This upright carries one tray beside a robot, on a bracket welded to its top. The robot picks from taught positions, so the tray must hardly sink under load.

- Datum: the upright's axis and the floor plate's top, on which it stands. The bracket points along +x.
- A deck with a 110 mm hole surrounds it from 129 to 139 mm up, and must not touch it.
- The bracket's two side plates are 100 mm apart inside and are welded to its flanks.
- The bracket's top sheet closes the upright's end. It slopes at 45°, rising toward +x, and crosses the axis at 605 mm.
- A threaded plug is welded into the foot, above a loose disc of 80 mm.
- Load: 200 N on the tray, 435 mm out; about 135 N m with the dead weight.
- 600 a year, coated after welding.

Stiffness decides here. A 100 × 3 mm round tube has a second moment of 1.08 million mm⁴. The tray's 200 N at 435 mm bends it by 0.00023 rad over its 600 mm, which lowers the tray by 0.1 mm. A 50 × 3 tube would give almost 0.9 mm. Stress is no issue: 135,000/21,500 = 6 MPa.

The 100 mm diameter also touches both side plates directly, so they weld on without packing, and leaves 5 mm all round in the deck's hole. The 94 mm bore takes the disc with room for the plug's weld.

S235 tube is sawn square at the foot and at 45° on top. The mitre makes the tube 655 mm long on the bracket's side and 555 behind, and lets the sloping sheet serve as its lid. Two saw cuts make the whole part.

CAD program (build123d, mm):

```python
"""Post. x points along its bracket; z = 0 is the floor under the stand, 107 below the floor plate's top."""

from build123d import *

TUNNEL_Z = 92
FLOOR_T = 15
POST_D, POST_WALL, POST_TOP = 100, 3, 712                            # the mitre crosses the post's axis at POST_TOP


def level(z, up=1):
    return Plane((0, 0, z), (1, 0, 0), (0, 0, up))


FLOOR_TOP = TUNNEL_Z + FLOOR_T

with BuildPart() as post:
    with BuildSketch(level(FLOOR_TOP)):
        Circle(POST_D / 2)
        Circle(POST_D / 2 - POST_WALL, mode=Mode.SUBTRACT)
    extrude(amount=POST_TOP + POST_D - FLOOR_TOP)
    split(bisect_by=Plane((0, 0, POST_TOP), z_dir=(-1, 0, 1)), keep=Keep.BOTTOM)

result = post.part
```
